- Job: seal two cables where they enter a motor housing, seal the cap over them, and keep their wires off the housing's cut edges.
- Datum: the housing's flat seat; x across, y rearward, z up from the seat.
- Housing: a way 14 × 10 mm with R3 corners, centred at y 3.6, through a wall about 6 mm thick.
- Cap: outline 26.4 × 20 mm, foot held 0.85 mm above the seat by two Ø4.8 collars at (±10.6, 1.5). Its hollow is 23.4 mm wide with its roof at z 6.8; between y −8.5 and −5.5 it is free for a seal.
- Cables: Ø5, at x ±3.1 and z 3.7, leaving toward −y. They are threaded through before their plugs go on.
- Environment: housing up to 107 °C, splashes, oil.
- Quantity: 12,000 a year.

One moulding does all three jobs, so no joint is left between separate seals. FKM stands 107 °C and oil.

The gasket is 1 mm thick; the cap's collars stop at 0.85, so it is squeezed by 0.15 however hard the screws are driven. Slots that open to the sides clear the collars.

Across the front stands a block 3 mm thick. It rises to 7.1 mm, 0.3 above the cap's roof, so the cap presses it down round the cables. Its holes are 4.6 mm for 5 mm cables, which gives a grip before the cap goes on. They are closed holes, as a slit would be a leak path and the cables can be threaded.

A skirt 1 mm thick and 6.3 mm long lines the housing's way and leaves 12 × 8 mm for the wires. The housing is round inside, so its wall is 5.7 mm thick in the middle of the way and 6.6 at the sides: the skirt stands out by up to 0.6 in the middle and ends up to 0.3 short of the edge at the sides. The wires turn rearward just inside, and one that is drawn tight over a rear corner of the way can rub on the bare edge: as drawn, the skirt misses this need. It must be 6.9 mm long, which takes it 0.3 past the edge at the sides and still leaves 0.6 to the brake below. Two side pins in the mould form the cable holes.

CAD program (CadQuery, mm):

```python
"""Grommet. Gasket under the outlet cap, with the block that seals both leads and the skirt that keeps their wires off the housing's edges"""

import cadquery as cq

DRAFT = 1
OUTLET_W = 26.4
OUTLET_L = 20
OUTLET_TOP = 49.3
OUTLET_REAR_R, OUTLET_FRONT_R, OUTLET_WALL = 4, 1, 1.5
OUTLET_SCREW_AT = (10.6, 1.5)
OUTLET_SEAT, GASKET_T, SQUEEZE = 41, 1, 0.15
OUTLET_WAY, OUTLET_WAY_AT, OUTLET_WAY_R = (14, 10), 3.6, 3
SKIRT_T, SKIRT_L = 1, 6.3  # the grommet lines that way
GROMMET_L = 3
LEAD_X = 3.1
LEAD_Y = 44.7
GROMMET_BORE, OUTLET_COLLAR_D = 4.6, 4.8
OUTLET_HOLES = [(side * OUTLET_SCREW_AT[0], OUTLET_SCREW_AT[1]) for side in (1, -1)]


def rounded_rect(width, length, radius):
    return cq.Sketch().rect(width, length).vertices().fillet(radius)


front = OUTLET_WALL - OUTLET_L / 2
way = rounded_rect(*OUTLET_WAY, OUTLET_WAY_R)
opening = rounded_rect(OUTLET_WAY[0] - 2 * SKIRT_T, OUTLET_WAY[1] - 2 * SKIRT_T, OUTLET_WAY_R - SKIRT_T)
way_plane = cq.Workplane("XY", origin=(0, OUTLET_WAY_AT, 0))

slots = (
    cq.Workplane("XY")
    .pushPoints([(1.25 * x, y) for x, y in OUTLET_HOLES])
    .slot2D(OUTLET_SCREW_AT[0] / 2 + OUTLET_COLLAR_D + 0.2, OUTLET_COLLAR_D + 0.2)
    .extrude(GASKET_T)
)
gasket = (
    cq.Workplane("XY")
    .rect(OUTLET_W, OUTLET_L)
    .extrude(GASKET_T)
    .edges("|Z and >Y")
    .fillet(OUTLET_REAR_R)
    .edges("|Z and <Y")
    .fillet(OUTLET_FRONT_R)
    .cut(way_plane.placeSketch(opening).extrude(GASKET_T))
    .cut(slots)
)
skirt = (
    way_plane.placeSketch(way)
    .extrude(-SKIRT_L, taper=DRAFT)
    .cut(way_plane.placeSketch(opening).extrude(-SKIRT_L, taper=-DRAFT))
)
block = (
    cq.Workplane("XY", origin=(0, front + GROMMET_L / 2, GASKET_T))
    .placeSketch(rounded_rect(OUTLET_W - 2 * OUTLET_WALL, GROMMET_L, OUTLET_FRONT_R))
    .extrude(OUTLET_TOP - OUTLET_WALL + 2 * SQUEEZE - OUTLET_SEAT - GASKET_T, taper=DRAFT)
)
bores = (
    cq.Workplane("XZ")
    .pushPoints([(LEAD_X, LEAD_Y - OUTLET_SEAT), (-LEAD_X, LEAD_Y - OUTLET_SEAT)])
    .circle(GROMMET_BORE / 2)
    .extrude(OUTLET_L / 2)
)

result = gasket.union(skirt).union(block).cut(bores)
```
